On top of a robot's forearm, an air valve 62 mm high sits in an open tray, and needs a cover against knocks and falling dirt that one person can take off from above. The tray is 330 mm long and 144 mm wide over its side lips, with end walls 94 mm high that already hold the hose fittings. Each lip is 22 mm high and has two M4 nuts, 15 mm above the tray's underside and 28 and 280 mm from its rear end. The arm accelerates hard in every direction, so nothing may rattle; 1,000 covers a year.

The tray already closes both ends, so the cover needs only a top and two sides: one U with two bends and no welded corners. I cut it by laser from 2 mm S235 and fold it with a 2 mm inside radius.

Inside it is 144 mm wide, so its sides lie flat on the tray's lips, and four M4 screws through 4.5 mm holes clamp steel on steel with no play to rattle. It is as long as the tray, 330 mm. The sides end 5 mm above the tray's underside, clear of whatever the tray stands on.

The top passes 3 mm above the end walls. So the screws set its height, and a fold that is slightly out cannot hold it off its holes. The slit that remains lets in fine dust and spray, which I accept for a valve with its own housing. The cut edges are broken 0.25 mm before painting, since hands and hoses touch them.

CAD program (CadQuery, mm):

```python
"""Valve hood."""

import cadquery as cq

CLEAR = {3: 3.4, 4: 4.5, 5: 5.5, 6: 6.6, 8: 9, 10: 11, 12: 13.5, 16: 17.5, 20: 22}  # ISO 273
EDGE_BREAK = 0.25  # on the cut edges of sheets

# The valve box, outside sizes
length = 330
width = 144
rear = 94
sheet = 2

LIP_SCREW_Z = 15
HOOD_GAP = 3
HOOD_SKIRT = 5


def channel(width, leg, sheet, bend, length):
    """A sheet bent to a U along x: its back lies on top, its two legs reach down to z = 0."""
    inside = (
        cq.Workplane("XY")
        .box(length, width - 2 * sheet, leg - sheet, centered=(False, True, False))
        .edges("|X and >Z")
        .fillet(bend)
    )
    return (
        cq.Workplane("XY")
        .box(length, width, leg, centered=(False, True, False))
        .edges("|X and >Z")
        .fillet(bend + sheet)
        .cut(inside)
    )


def folded_hood():
    height = rear + sheet + HOOD_GAP
    hood = channel(width + 2 * sheet, height - HOOD_SKIRT, sheet, sheet, length).translate((0, 0, HOOD_SKIRT))
    screws = (
        cq.Workplane("XZ", origin=(0, 0, LIP_SCREW_Z))
        .pushPoints([(28, 0), (length - 50, 0)])
        .circle(CLEAR[4] / 2)
        .extrude(width, both=True)
    )
    return hood.cut(screws)


# The long edges of the cut faces, not the short ones across the sheet
result = (
    folded_hood()
    .faces("<X or >X or <Z")
    .edges()
    .filter(lambda edge: edge.Length() > 1.1 * sheet)
    .chamfer(EDGE_BREAK)
)
```
